A waste drawer for used pipette tips slides out of the left side of an instrument's base, under a closed hood. It needs a front that looks like part of the case and can be pulled by hand with up to 20 N against a magnet.

Seen from the front, the case's side is vertical above z = 85 mm. Below that it curves under with an outside radius of 65 mm, down to the flat bottom at z = 20. The hood's edge is at z = 90. The opening is 141 mm wide.

The drawer is a folded tray of 2 mm aluminium 5052, 140 mm wide. Its side walls end on a 63 mm radius about the same centre, and your part is joined to them. Inside, a sloping ramp keeps the tips away from the front; at z = 57 there are 38 mm of free depth. 150 a year, coated to match the case.

The side walls end at 63 mm radius and the case's outside is at 65 mm, so 2 mm sheet lies flush. In 5052, like the drawer, it can be welded to the walls and coated with them in one pass.

The blank is laser-cut, rolled to the case's curve and tumbled, because fingers touch its edges.

It is 140 mm wide, which leaves 0.5 mm each side. Its straight upper part ends at z = 89.5, 0.5 mm under the hood, so the drawer moves while the hood stays shut. The curve runs through 74 degrees, to z = 22.5. Beyond that it would only face the bench, and the ramp already keeps the tips in.

The grip is a slot of 70 x 18 mm, wide enough for three or four fingers. It sits 25 degrees down the curve, at about z = 57, where they can hook into the free space before the ramp. Nothing projects from the case.

The part in CadQuery (millimetres):

```python
"""Drawer front. Flush with the case; the drawer pulls out under the shut hood."""

import math

import cadquery as cq

PY = (0, 1, 0)
HALF = 260
SHEET = 2
BASE_Z = 20
DECK_Z = 90
TRAY_R = 65
DRAWER_Y = (224, 364)
DRAWER_PLAY = 0.5
FRONT_ARC, DRAWER_GRIP = 74, (70, 18, 25)  # how far the drawer's front follows the case's curve, in degrees; length and width of its grip, and where on that curve it lies


def middle(span):
    return (span[0] + span[1]) / 2


centre = (TRAY_R - HALF, BASE_Z + TRAY_R)


def on_curve(r, angle):
    """The point (x, height) on the curve of radius r, at an angle down from its rear end."""
    a = math.radians(180 + angle)
    return (centre[0] + r * math.cos(a), centre[1] + r * math.sin(a))


outer, inner = TRAY_R, TRAY_R - SHEET
face = (
    cq.Workplane("XZ", origin=(0, DRAWER_Y[1], 0))
    .moveTo(-HALF, DECK_Z - DRAWER_PLAY)
    .lineTo(*on_curve(outer, 0))
    .threePointArc(on_curve(outer, FRONT_ARC / 2), on_curve(outer, FRONT_ARC))
    .lineTo(*on_curve(inner, FRONT_ARC))
    .threePointArc(on_curve(inner, FRONT_ARC / 2), on_curve(inner, 0))
    .lineTo(SHEET - HALF, DECK_Z - DRAWER_PLAY)
    .close()
    .extrude(DRAWER_Y[1] - DRAWER_Y[0])
)

grip_angle = math.radians(DRAWER_GRIP[2])
grip = (
    cq.Workplane(
        cq.Plane(
            origin=(centre[0], middle(DRAWER_Y), centre[1]),
            xDir=PY,
            normal=(-math.cos(grip_angle), 0, -math.sin(grip_angle)),
        )
    )
    .slot2D(*DRAWER_GRIP[:2])
    .extrude(TRAY_R + 1)
)

result = face.cut(grip)
```
